Keep dust and glue drips off a vertical 16 mm ball screw. The cover stands still while the slide moves past it.

Two bearing blocks carry the screw. Their front faces are 24 mm ahead of its axis, and each is 20 mm long along the screw; their middles are 214 mm apart. Each has two M3 threads, 5 mm deep, 16 mm apart across the screw at its middle. The moving nut housing straddles the cover with a slot 31 mm wide, whose floor is 23 mm ahead of the axis. The slide's back face runs 29 mm ahead of the axis, over the bearing blocks too, so screw heads must stay below it.

A hand wiping the cover may press 5 N at the middle, and it must not touch the slot's floor. The air is clean but glue vapour is present. We build 60 machines a year with one each.

Only 5 mm lies between the blocks' faces and the slide, so the cover is a flat strip with low screw heads. It is 2 mm thick, and M3 button heads add 1.65 mm, which leaves 1.35 mm under the slide.

It is 28 mm wide, 1.5 mm clear of the slot at each side. At 232 mm long it ends 1 mm short of the blocks' outer faces. Four 3.4 mm holes match the threads.

The strip stops drips and dust from ahead only. Both sides stay open for 55 mm, back to the face that the blocks stand on, 31 mm behind the axis, so drifting dust can still settle on the screw. Folded edges can't close the sides, as the nut housing would strike them. The ball screw's designer is therefore asked for a nut with a wiper at each end, which keeps that dust out of its balls. Both wipers must lie inside the nut's 52 mm length, because it has only 3 mm to spare at each end of its travel.

Between the blocks 194 mm is free. A 5 N push bends 2 mm aluminium by 5 × 194³ / (48 × 70,000 × 18.7) = 0.6 mm, less than the 1 mm to the slot's floor. A 1 mm strip would bend eight times as far and touch.

It is laser-cut from 5052 sheet, which needs no tool at 60 a year, and anodised so that it wipes clean.

The model, in build123d:

```python
"""Z screw cover. Its back lies at z = 0 on the bearing blocks' front faces, 24 ahead of the screw's axis, and z points ahead; y runs down the screw from 6 below the upper block's middle."""

import math
from functools import cache
from types import SimpleNamespace as Sizes
from build123d import *

RIGHT, LEFT, REAR, FRONT, UP, DOWN = (1, 0, 0), (-1, 0, 0), (0, 1, 0), (0, -1, 0), (0, 0, 1), (0, 0, -1)
CUT = Mode.SUBTRACT


def grid(across, along, about=(0, 0)):
    """The corners of a rectangle; two points if one side is 0."""
    return [(about[0] + u, about[1] + v) for u in sorted({-across / 2, across / 2}) for v in sorted({-along / 2, along / 2})]


def circle_of(d, angles):
    return [(d / 2 * math.cos(math.radians(a)), d / 2 * math.sin(math.radians(a))) for a in angles]


def shifted(points, *centres):
    return [(c[0] + u, c[1] + v) for c in centres for u, v in points]


CLEAR = {3: 3.4, 4: 4.5, 5: 5.5, 6: 6.6, 8: 9, 10: 11}  # ISO 273 medium
DOWEL = Sizes(d=5, long=12, seat=8, big=6, big_long=24)  # ISO 2338
DIAGONALS = (45, 135, 225, 315)
SEAM = 700
DECK = Sizes(wide=1030, deep=848, t=16, sink=9, pad=10, pad_bolts=grid(0, 50))
DECK_TOP = SEAM + DECK.pad + DECK.t
Y_AXIS_Z = 1190
Y_TO_X = 100
X_TO_Z = 90
Y_SCREW_X = 508
Y_RAIL_X = 450
X_AXIS_Y = 110
Z_MID = 1363.5
X_AXIS_Z, Z_AXIS_Y = Y_AXIS_Z + Y_TO_X, X_AXIS_Y - X_TO_Z
CENTRE_HEIGHT = 31
RAIL_SEAT = 1
GUIDE_15 = Sizes(w=15, h=15, m=4, sink=5.3, top=28, gap=4.3, wide=34, long=61.4, steel=39.4, holes=grid(26, 26), deep=6, grams=180)  # HGH15
GUIDE_20 = Sizes(w=20, h=17.5, m=5, sink=8.5, top=30, gap=4.6, wide=44, long=77.5, steel=50.5, holes=grid(36, 32), deep=7, grams=300)  # HGH20
SCREW_16 = Sizes(d=16, body=28, flange=48, flats=40, bolts=circle_of(38, DIAGONALS), m=5, end=10, pair="7001", fixed=(12, 28, 8), single="6000", loose=(10, 26, 8), groove=9.6, housing=54, feet=grid(42, 24))
SCREW_20 = Sizes(d=20, body=36, flange=58, flats=44, bolts=circle_of(47, DIAGONALS), m=6, end=12, pair="7002", fixed=(15, 32, 9), single="6002", loose=(15, 32, 9), groove=14.3, housing=62, feet=grid(50, 24))
FRAME_60 = Sizes(w=60, spigot=50, bolts=circle_of(70, DIAGONALS), m=4, flange=7, shaft=30)  # 60 mm servo flange
SERVO_400 = Sizes(watts=400, frame=FRAME_60, long=99, shaft=14, rated=1.27, peak=3.82)
SERVO_200 = Sizes(watts=200, frame=FRAME_60, long=116, shaft=11, rated=0.64, peak=1.91)
Y = Sizes(name="Y", travel=450, overrun=10, lead=10, nut=60, screw=SCREW_20, servo=SERVO_400, reach=40, guide=GUIDE_20, rail=680, gauge=2 * Y_RAIL_X, blocks=130, speed=500)
X = Sizes(name="X", travel=600, overrun=10, lead=10, nut=57, screw=SCREW_16, servo=SERVO_400, reach=44, guide=GUIDE_15, rail=760, gauge=98, blocks=66, speed=500)
Z = Sizes(name="Z", travel=120, overrun=3, lead=5, nut=52, screw=SCREW_16, servo=SERVO_200, reach=29, guide=GUIDE_15, rail=280, gauge=100, blocks=80, speed=300)
SLIDES = (Y, X, Z)
NUT_FLANGE = 10
HOUSING_LONG = 40
BUFFER = 8
BLOCK_LIP = 4
LIMIT_TRIP = 1  # past the working travel; the drive then has the rest of the overrun to brake in before the nut meets its buffer
END_ROOM = BLOCK_LIP + BUFFER
BLOCK = Sizes(wide=62, top=24, long=20, bolts=48, dowels=28, sink=20)
COVER = Sizes(wide=28, t=2, bolts=16)
BED_TOP = Y_AXIS_Z - CENTRE_HEIGHT
BEAM = Sizes(long=1084, high=120, web=15, channel=66, bolts=grid(32, 36), dowels=grid(0, 36))
SADDLE = Sizes(wide=140, sink=8, z=(1221.5, 1554), pins=grid(X.blocks, 0, (0, (X.gauge + X.guide.wide + DOWEL.d) / 2)))
SADDLE_BACK, SADDLE_FRONT = X_AXIS_Y - X.reach, Z_AXIS_Y + CENTRE_HEIGHT
SADDLE_T = SADDLE_BACK - SADDLE_FRONT
X_RAIL_Y = SADDLE_BACK + GUIDE_15.top
BEAM_FACE = X_RAIL_Y - RAIL_SEAT - X_AXIS_Y
BEAM_Y, Y_NUT_Y = X_AXIS_Y + 15, X_AXIS_Y + 7
SLIDE = Sizes(wide=140, sink=5, t=12, top=Z_MID + 65)
SLIDE_BACK = Z_AXIS_Y - Z.reach
SLIDE_FRONT = SLIDE_BACK - SLIDE.t
SENSOR = Sizes(long=28, wide=12, high=7, eye=17, sink=3.5, gap=1.5, flag=24, home=60, tail=6, lead=12)
LIMIT_AT = LIMIT_TRIP + SENSOR.flag / 2
Y_SENSORS, X_SENSORS, Z_SENSORS = [[v - SENSOR.eye for v in (-a.travel / 2 - LIMIT_AT, a.travel / 2 - SENSOR.home, a.travel / 2 + LIMIT_AT)] for a in SLIDES]  # limit, home, limit
Y_SENSOR_X = 31
X_SENSOR_Y = BEAM_FACE + 9
Y_HUB_AT, X_HUB_AT, Z_HUB_AT, HEAD_HUB_AT = (-370, 280), (-150, 25), (0, 1543), (-36, 1265)


def at(point=(0, 0, 0), z=UP, x=None):
    """A place with its z, and its x, pointing those ways."""
    return Location(Plane(point, x_dir=x or (REAR if abs(z[0]) > 0.9 else RIGHT), z_dir=z))


def on(way, level, points=((0, 0),)):
    """Places on a face that looks that way; the points are its other two coordinates."""
    k = [abs(v) for v in way].index(1)
    return [at((*p[:k], level, *p[k:]), way) for p in points]


def span(size):
    return sorted(size) if isinstance(size, (tuple, list)) else (-size / 2, size / 2)


def rod(d, z, places=(Location(),), mode=Mode.ADD):
    low, high = span(z)
    with Locations(*[p * Pos(0, 0, (low + high) / 2) for p in places]):
        Cylinder(d / 2, high - low, mode=mode)


def pad(wide, high, r, z, points=((0, 0),), mode=Mode.ADD, plane=Plane.XY):
    """Rectangles with corners of radius r, slots if r is half the width, extruded over the span z."""
    low, top = span(z)
    with BuildSketch(plane.offset(low)) as outline:
        with Locations(*points):
            if 2 * r >= min(wide, high):
                SlotOverall(max(wide, high), min(wide, high), rotation=90 * (high > wide))
            elif r:
                RectangleRounded(wide, high, r)
            else:
                Rectangle(wide, high)
    extrude(outline.sketch, top - low, dir=plane.z_dir, mode=mode)


def drill(places, d, depth):
    rod(d, (-depth, 0), places, CUT)


def thread_length(axis):
    return axis.travel + axis.nut + 2 * (END_ROOM + axis.overrun)


def nut_middle(axis):
    """From the screw's fixed shoulder to the middle of the nut housing, at mid travel."""
    return END_ROOM + axis.overrun + axis.travel / 2 + NUT_FLANGE + HOUSING_LONG / 2


def block_middles(axis):
    return BLOCK_LIP - BLOCK.long / 2, thread_length(axis) - BLOCK_LIP + BLOCK.long / 2


def screw_cover(axis):
    first, last = block_middles(axis)
    pad(COVER.wide, last - first + BLOCK.long - 2, 2, (0, COVER.t), [(0, (first + last) / 2)])
    drill(on(UP, COVER.t, shifted(grid(COVER.bolts, 0), (0, first), (0, last))), CLEAR[3], COVER.t)


@cache
def make_z_screw_cover():
    with BuildPart() as piece:
        screw_cover(Z)
    return piece.part


Y.frame = at((Y_SCREW_X, Y_NUT_Y - nut_middle(Y), Y_AXIS_Z), REAR, LEFT)
X.frame = at((-nut_middle(X), X_AXIS_Y, X_AXIS_Z), RIGHT, UP)
Z.frame = at((0, Z_AXIS_Y, Z_MID + nut_middle(Z)), DOWN, RIGHT)
(Y.base, Y.carriage), (X.base, X.carriage), (Z.base, Z.carriage) = ("frame", "beam"), ("beam", "saddle"), ("saddle", "slide")
Y.bed, X.bed, Z.bed = ["Right bed-1"], ["Beam-1"], ["Saddle-1"]
Y.sensors = [at((Y_SENSOR_X - Y_RAIL_X, BEAM_Y + y, BED_TOP), UP, REAR) for y in Y_SENSORS]
X.sensors = on(DOWN, X_AXIS_Z - BEAM.high / 2, [(x, X_AXIS_Y + X_SENSOR_Y) for x in X_SENSORS])
Z.sensors = [at((SADDLE.wide / 2, SADDLE_FRONT + SADDLE_T / 2, Z_MID + z), RIGHT, UP) for z in Z_SENSORS]
(Y.hub,), (Z.hub,), (HEAD_HUB,) = on(UP, DECK_TOP, [Y_HUB_AT]), on(REAR, SADDLE_BACK, [Z_HUB_AT]), on(FRONT, SLIDE_FRONT, [HEAD_HUB_AT])
X.hub = at((X_HUB_AT[0], X_AXIS_Y + X_HUB_AT[1], X_AXIS_Z - BEAM.high / 2), DOWN)

result = make_z_screw_cover()
```
